Under a mower's blade motor, water can creep up along the shaft's seal and the four mounting screws. A flat gasket between the motor's face and the floor of its housing has to stop it.

Sizes in mm, from the shaft's axis:

- Motor face: flat, 50 across.
- Housing floor: a raised ring round the shaft, 19.3 across at its foot.
- Screws: four M4 on a 36 circle, at 45°, each inside a collar 7 across.
- Ring and collars are 0.8 high, and the motor is screwed down onto them.
- Ribs that centre the motor start at a radius of 25.
- Vibration at 2,800 rpm; damp and grass sap below.
- 30,000 a year.

EPDM stands water and grass sap, and a sheet 1 mm thick is squeezed to 0.8 mm by the collars, or 20%. The motor itself then sits on hard plastic, so the screws don't lose their tension as the rubber creeps.

A steel-rule die cuts the outline and all five holes in one stroke. The outline is a 38 mm square with corners of radius 6. Its corners reach a radius of 24.4 mm, which keeps them under the motor's face and inside the ribs. A square puts the rubber where it is needed, round the four screws.

The centre hole is 20 mm and clears the raised ring; the screw holes are 7.4 mm and clear the collars by 0.2 mm all round. Between the centre hole and each screw hole 4.3 mm of rubber remains, and 2.6 mm outside them.

The part in OpenSCAD (millimetres):

```openscad
// Motor gasket.

$fn = 96;

LIP_SEAL = [8, 16, 3];
CUT_MOTOR_PCD = 36;
MOTOR_GASKET = [1, 0.8];

size = [38, 38];
corner_r = 6;
screw_hole_d = 7.4;


module circle_of(count, diameter, start = 0) {
    for (k = [0 : count - 1])
        rotate(start + 360 * k / count)
            translate([diameter / 2, 0])
                children();
}


module rounded_rectangle(size, r) {
    offset(r = r)
        square([size[0] - 2 * r, size[1] - 2 * r], center = true);
}


linear_extrude(height = MOTOR_GASKET[0])
    difference() {
        rounded_rectangle(size, corner_r);
        circle(d = LIP_SEAL[1] + 4);
        circle_of(4, CUT_MOTOR_PCD, 45)
            circle(d = screw_hole_d);
    }
```
